A stepper motor that turns a vertical lifting screw in a 3D printer must hang from the frame's right upright, and the same piece must locate the foot of a guide rod. The datum is the motor's axis at its upper face. The motor is 42.3 mm square with a 22 mm pilot, 2 mm high, and four M3 threads on a 31 mm square. The 8 mm rod stands on the motor's face, 17 mm to the right of the axis. The upright's flat front face is 29.5 mm behind the axis; it is 40 mm wide, centred on the axis, with vertical slots for M5 nuts 10 mm either side. A 19 mm coupler turns from 7.5 mm above the face. If the lift stalls, the screw pushes down with 39 N, besides the motor's 2 N. Yearly need: 5.

The bracket is an angle, and its bores fix how parallel screw and rod stand. It is printed in PETG with the motor's face on the bed, so that face is flat and the bores stand upright. The rod's bore is then reamed to 7.95 mm for a press fit.

The plate is 6 mm thick, which leaves 1.5 mm below the coupler and gives the rod about 5 mm of grip between the chamfers. It is 46.3 mm wide, so about 2 mm of plastic remains outside the rod. Between rod and pilot hole the wall is 1.8 mm.

A stalled lift bends the bracket with 41 N x 29.5 mm = 1.2 N m. The back wall is therefore 27 mm high, with its two M5 screws 18 mm above the motor's face, where they share 1.2 / 0.018 = 67 N. Ribs 3.5 mm thick at both sides tie wall and plate together. The screw heads are sunk, so that each screw clamps 4 mm.

CAD program (CadQuery, mm):

```python
"""Z bracket right. Its origin is the middle of the motor's face."""

import cadquery as cq

CELL = 20
SIDE_L = 331
POST_SETBACK = 106  # from the rear bar to the uprights
CLAMP = 4
INNER_X = SIDE_L / 2
POST_REAR = POST_SETBACK - INNER_X
POST_FRONT = POST_REAR + CELL
M3_FREE = 3.4
M5_FREE = 5.5
M5_HEAD = 9.5
LEAD_IN = 0.5
MOTOR = 42.3
MOTOR_PITCH = 31
PILOT_D = 22
ROD_D = 8
PRESS = 0.05  # interference; the seats that rods and bushes are pressed into are reamed
Z_X, Z_ROD_Y, Z_SCREW_Y = -10, 182, 165
Z_OFFSET = Z_ROD_Y - Z_SCREW_Y
BRACKET_T, BRACKET_H, BRACKET_SCREW_Z, BRACKET_HALF = 6, 27, 18, MOTOR / 2 + 2

back, front, inner, outer = POST_FRONT - Z_X, MOTOR / 2 + 1, -BRACKET_HALF, BRACKET_HALF

# motor plate
bracket = (
    cq.Workplane("XY")
    .polyline([(back, inner), (front - 5, inner), (front, inner + 5), (front, outer - 5), (front - 5, outer), (back, outer)])
    .close()
    .extrude(BRACKET_T)
    .faces(">Z")
    .edges("not(<X)")
    .chamfer(1)
)

# upright plate against the bar
upright = (
    cq.Workplane("YZ", origin=(back, 0, 0))
    .polyline([(inner, 0), (outer, 0), (outer, BRACKET_H - 4), (outer - 4, BRACKET_H), (inner + 4, BRACKET_H), (inner, BRACKET_H - 4)])
    .close()
    .extrude(CLAMP + 2)
)
bracket = bracket.union(upright)

# side ribs
for y, way in ((inner, 1), (outer, -1)):
    rib = (
        cq.Workplane("XZ", origin=(0, y, 0))
        .polyline([(back, 0), (back + 24, 0), (back + 24, BRACKET_T - 1), (back + 6, BRACKET_H - 4), (back, BRACKET_H - 4)])
        .close()
        .extrude(-3.5 * way)
    )
    bracket = bracket.union(rib)

# motor pilot, with its lead-in on the motor's face
pilot_d = PILOT_D + 0.5
bracket = (
    bracket.copyWorkplane(cq.Workplane("XY").workplane(invert=True))
    .cskHole(pilot_d, pilot_d + 2 * LEAD_IN, 90)
)

# rod seat, with its lead-in on top
seat_d = ROD_D - PRESS
bracket = (
    bracket.copyWorkplane(cq.Workplane("XY", origin=(0, Z_OFFSET, BRACKET_T)))
    .cskHole(seat_d, seat_d + 2 * LEAD_IN, 90)
)

# motor screws
bracket = (
    bracket.copyWorkplane(cq.Workplane("XY", origin=(0, 0, BRACKET_T)))
    .rarray(MOTOR_PITCH, MOTOR_PITCH, 2, 2)
    .hole(M3_FREE)
)

# slot screws, with their heads sunk to leave the clamped thickness
bracket = (
    bracket.copyWorkplane(cq.Workplane("YZ", origin=(back + CLAMP + 2, 0, 0)))
    .pushPoints([(-CELL / 2, BRACKET_SCREW_Z), (CELL / 2, BRACKET_SCREW_Z)])
    .cboreHole(M5_FREE, M5_HEAD, 2)
)

result = bracket
```
